- Ties the two upright webs of a cart's box girder together where a cross beam meets the inner web, so both webs share the beam's load.
- The webs are 12 mm plate, with 138 mm between their inner faces.
- From the deck's underside, the top of the girder's bottom plate lies 403 mm down. At half of the places there is no bottom plate and the lower edge is free.
- The cross beam is 202 mm deep, measured from the deck, and its web is 12 mm thick.
- Up to 31 kN of upright shear passes from web to web.
- Long fillet welds run unbroken along the girder's inner corners. The cells must not trap air while they are welded.
- Dusty workshop, indoors.
- 800 a year.

This is a shear plate in a fixed gap, so it fills that gap: 138 x 403 mm, cut by laser from S235 and welded to both webs.

I make it 12 mm thick, like the beam's web that it continues. Stress doesn't ask for that much: 31 kN over 12 x 373 mm, the height left between the corner cuts, is about 7 MPa. It keeps the plate to one thickness with its neighbours.

All four corners are cut off at 15 mm. Without these snipes the plate would sit on the long fillets and not reach the webs. They also leave the air a way out of each cell. The lower pair does no harm where the edge is free, so one outline serves every place and it can't be fitted upside down.

The model, in CadQuery:

```python
"""Diaphragm. The origin is the middle of its lower edge; y runs up, and the deck's underside is at y = 403."""

import cadquery as cq

TOP = 660
BOTTOM = 60
DECK_T = 20
UNDER = TOP - DECK_T
NOTCH_H = 165
PLATE_T = 12
WEB_OFFSET = 75  # each girder web stands over a bearing
GIRDER_FLOOR = BOTTOM + NOTCH_H + PLATE_T
SNIPE = 15
width = 2 * WEB_OFFSET - PLATE_T
snipe = SNIPE
foot = GIRDER_FLOOR

plate = (
    cq.Workplane("XY")
    .box(width, UNDER - foot, PLATE_T, centered=(True, False, False))
    .edges("|Z")
    .chamfer(snipe)  # clears the long welds, and vents the cell
)

result = plate
```
